When our float sends data from the surface, short waves make it bob. Add a plate round the hull with at least 200 cm² of area to slow that down; count on water passing at 1 m/s.

Coordinates are from the hull's axis. The hull measures 173 mm. The plate lies on a metal ring clamped to it, and two M6 rods at x = 50, y = ±86.6 hold it there with nuts and 12 mm washers. The launch line runs through a 16 mm hole in the ring at (91.7, 64.2) and has to get past your part too, though it pulls on the ring only. A start magnet, pulled off by hand, rests on the plate against the hull, its middle at (-52, -77). Keep within 320 x 230 mm, centred on the hull, since the float lies in a cradle. Two years in the sea. Yearly need: 60.

The force is small: 1 m/s on this area gives about 14 N. The plate must survive knocks and salt water and shouldn't weigh the float down. HDPE is tough, needs no coating and is slightly lighter than water. It is milled from 8 mm sheet.

The outline runs from x = -58 to 152.5 and is 215 mm wide. With the hull's bore and the three holes taken out it leaves 226 cm². The edge at -58 lies just beyond the magnet's middle, so the magnet has a ledge to stand on. The corners on the far side are cut by 34 mm and the near ones by 4 mm.

The bore is 174 mm, 0.5 mm clear of the hull. It breaks through the edge at x = -58 with an opening of about 130 mm, narrower than the hull, so the plate goes on from the end and can't slip off sideways. Two 6.6 mm holes take the rods, and a 16 mm hole lines up with the ring's for the launch line.

The model, in build123d:

```python
"""Damping plate."""

import math
from build123d import *

CLEAR = {3: 3.4, 4: 4.5, 5: 5.5, 6: 6.6, 8: 9}
COLLAR_L = 305
COLLAR_W = 215
COLLAR_BORE = 174
TIE_R = 100
TIE_ANGLES = (-60, 60, 180)
PLATE_X = -58
PLATE_CORNERS = (4, 34)
PLATE_T = 8
ROPE_R = 112
ROPE_AT = 35
ROPE_D = 16


def polar(r, angle):
    return r * math.cos(math.radians(angle)), r * math.sin(math.radians(angle))


def around(r, angles):
    return [polar(r, a) for a in angles]


def outline(points):
    """A sketch through corners (x, y), or (x, y, radius) where they are rounded."""
    with BuildSketch() as sketch:
        with BuildLine():
            Polyline([p[:2] for p in points], close=True)
        make_face()
        for x, y, radius in (p for p in points if len(p) > 2):
            fillet(sketch.vertices().sort_by_distance((x, y, 0))[0], radius)
    return sketch.sketch


def cut_corners(x0, x1, y, left, right):
    """An oblong from x0 to x1 and -y to y with its corners cut."""
    return [(x0 + left, -y), (x1 - right, -y), (x1, right - y), (x1, y - right), (x1 - right, y), (x0 + left, y), (x0, y - left), (x0, left - y)]


TIES = around(TIE_R, TIE_ANGLES)  # the plate's two rods stand at the first two places; the third isn't used here
ROPE = polar(ROPE_R, ROPE_AT)

with BuildPart() as plate:
    extrude(outline(cut_corners(PLATE_X, COLLAR_L / 2, COLLAR_W / 2, *PLATE_CORNERS)), PLATE_T)
    Hole(COLLAR_BORE / 2)
    with Locations(*TIES[:2]):
        Hole(CLEAR[6] / 2)
    with Locations(ROPE):
        Hole(ROPE_D / 2)

result = plate.part
```
